Three ring-shaped power chokes stand in a cast aluminium box, which is earthed and cooled by air outside. Design the layer between each choke and the box's floor.

The choke's winding is enamelled copper, 120 mm outside and 27 mm in the bore. Its corners are rounded by 8 mm, so its underside is flat from 43 to 104 mm diameter. A spigot on the floor centres it: 23 mm at the root, with a 0.8 mm fillet.

Each choke loses 120 to 170 W, part of it through this layer. The winding works at up to 1,100 V, and its hot spot may reach 140 °C. Potting compound is poured round it afterwards. We use 60,000 a year.

Heat wants this layer thin, while insulation wants a sure distance between copper and casting. A pad of heat-conducting silicone 1 mm thick does both: it keeps the turns off the floor even before the potting sets, and it stands the temperature. Doubling it would double the temperature drop across it.

It is a plain ring, cut from sheet on a steel-rule die. The outside is 114 mm, which covers the whole flat underside with 5 mm to spare all round and still stays inside the winding's outline. The 25 mm hole clears the fillet at the spigot's root, so the pad lies flat. It needs no adhesive, as the choke's weight holds it until the potting does.

The part in CadQuery (millimetres):

```python
"""Output pad."""

import cadquery as cq

CHOKE = {
    "boost": dict(winding=(72, 15, 50)),
    "output": dict(winding=(120, 27, 82)),
}
CHOKE_PAD_T = 1
SPIGOT_GAP = 2


def spigot_d(kind):
    return CHOKE[kind]["winding"][1] - 2 * SPIGOT_GAP


kind = "output"

result = (
    cq.Workplane("XY")
    .circle((CHOKE[kind]["winding"][0] - 6) / 2)
    .circle((spigot_d(kind) + 2) / 2)
    .extrude(CHOKE_PAD_T)
)
```
